Mains power enters our refrigerator through a small panel at the rear of its machine bay. Design that panel.

It must hold a cord gland with M16 thread and a 22 mm nut, for an 8.4 mm cord; a fuse holder with M12 thread and a 15 mm nut; an M4 earth stud; and, on the inside, a terminal strip 38 wide and 20 high, held by two M3 screws 20 apart. Where they go is up to you, but the cord's cores should run upward without crossing.

The room for it, measured right of the cabinet's centreline as seen from the front and up from the floor, is 222 to 381 by 100 to 402. Four 4.2 mm screws hold it to the frame: at 242, 113 and 391 up, and at 369, 125 and 355 up. Behind the panel, the frame leaves 222 to 351 by 122 to 380 free for the fittings. The panel also braces the corner post there. The panel must itself be earthed. 2,000 a year.

The wiring order gives the layout. The gland sits lowest, at 300 right and 150 up. The fuse holder (250) and earth stud (342) stand to either side above it at 205, so live and earth part at once. The terminal strip is at the top, at 300 up, with 85 mm below it for the cores to fan out.

The panel is a flat laser blank of galvanised DX51D, 158 x 300, with 1 mm of gap at its outer edges. It stays unpainted, so the earth stud makes contact with the sheet without masking.

At 1.21 thick it lies in one plane with its four screws and acts as a shear plate between post, base and roof. Flanges would add nothing to that.

Holes are 16.2, 12.2, 4.5 and 3.4 for the fittings, and 4.8 for the frame screws, which leaves play for the frame's errors.

The model, in CadQuery:

```python
"""Power panel."""

import cadquery as cq

HALF = 381
DEPTH = 755
SKIN = 0.76
PANEL = 1.21
DECK, BACK_LOW = 380, 402  # roof of the machine bay; lower edge of the back
REAR = SKIN - DEPTH  # face of the rear flanges
POST_Y = HALF - 12
POST_Z = (125, 355)
CASTOR_H = 80
RAIL_H = 20
BASE = CASTOR_H + RAIL_H
POWER_Y = 222  # inner edge of the power panel
GLAND_AT, FUSE_AT, EARTH_AT, STRIP_AT = (300, 150), (250, 205), (342, 205), (300, 300)  # y and z
CLEAR = 4.8
SIDES = (-1, 1)

REAR_SCREWS = [(POWER_Y + 20, z) for z in (BASE + 13, DECK + 11)] + [(POST_Y, z) for z in POST_Z]
STRIP_SCREWS = [(STRIP_AT[0] + s * 10, STRIP_AT[1]) for s in SIDES]

y0, y1 = POWER_Y, HALF - 1
z0, z1 = BASE + 1, BACK_LOW - 1

panel = (
    cq.Workplane("YZ", origin=(REAR - PANEL, 0, 0))
    .moveTo((y0 + y1) / 2, (z0 + z1) / 2)
    .rect(y1 - y0, z1 - z0)
    .pushPoints(REAR_SCREWS)
    .circle(CLEAR / 2)
    .pushPoints([GLAND_AT])
    .circle(16.2 / 2)
    .pushPoints([FUSE_AT])
    .circle(12.2 / 2)
    .pushPoints([EARTH_AT])
    .circle(4.5 / 2)
    .pushPoints(STRIP_SCREWS)
    .circle(3.4 / 2)
    .extrude(PANEL)
)

result = panel
```
